Voltage taps on an aluminium coil need a solid place to bolt a cable. Datum: the coil-side face of the part is y = 0, front at -y; z = 0 is the lower edge of the tapped turn.

- The tapped turn, z = 0 to 4 mm, passes over the part's front and is welded to it. Two more turns, z = -8 to 0, bind the part and are insulated from it.
- An upright M6 bolt at y = -22 mm holds a ring terminal, 16 mm wide, on a seat at z = 19 mm. A 16 mm washer lies underneath.
- The next tap in the column starts at z = 21 mm; the neighbouring column is centred 35 mm away.
- An earthed cover stands at y = -51.7 mm; keep 19 mm from it.
- 23.1 A continuous; 50 N downward at the bolt.
- 42,000 a year.

An L in one piece gives a foot for the turns and a flat flag for the bolt. It must weld to aluminium wire and still be stiff, so I take 6101-T6, a conductor alloy, in 3 mm strip. At this volume a cut-off die pierces, bends and shears it.

The width is 20 mm, which carries the 16 mm ring and leaves 15 mm to the next column. Current density is only 23.1/60 = 0.39 A/mm². A load of 50 N, 20.5 mm from the middle of the foot, bends the 20 x 3 mm section to 34 MPa.

The foot reaches down to z = -11 mm, 3 mm past the lowest binding turn, so that turn cannot slip off. The inside bend radius is 9 mm, three thicknesses, and the bend runs across the grain to avoid cracks. The flag is flat from y = -12 mm, clear of the washers. Its tip at y = -32 mm stays 19.7 mm from the cover. Only the flag is tinned, since the foot is welded.

The part in CadQuery (millimetres):

```python
"""Tap tab. Its foot lies under three raised turns, which bind it to the coil. Origin: behind the foot, at the tapped turn's lower edge."""

import cadquery as cq

TAB_W, TAB_T, TAB_BEND = 20, 3, 9
TAB_TOE, TAB_H, TAB_REACH = 11, 19, 22  # from the tapped turn's lower edge down to the foot's end and up to the seat; from the foot's back out to the bolt
CLEAR = {6: 6.6, 8: 9, 10: 11}

# That turn is bared and welded to the foot while it is still slack, well off the coil; the toe is taped, and the next two are wound tight over it.
tip = -TAB_REACH - TAB_W / 2
tab = (
    cq.Workplane("YZ")
    .polyline([
        (0, -TAB_TOE),
        (0, TAB_H),
        (tip, TAB_H),
        (tip, TAB_H - TAB_T),
        (-TAB_T, TAB_H - TAB_T),
        (-TAB_T, -TAB_TOE),
    ])
    .close()
    .extrude(TAB_W / 2, both=True)
    .edges(cq.selectors.NearestToPointSelector((0, -TAB_T, TAB_H - TAB_T)))
    .fillet(TAB_BEND)
    .edges("|X and >Y and >Z")
    .fillet(TAB_BEND + TAB_T)
    .faces(">Z")
    .workplane(origin=(0, -TAB_REACH, TAB_H))
    .hole(CLEAR[6])
)

result = tab
```
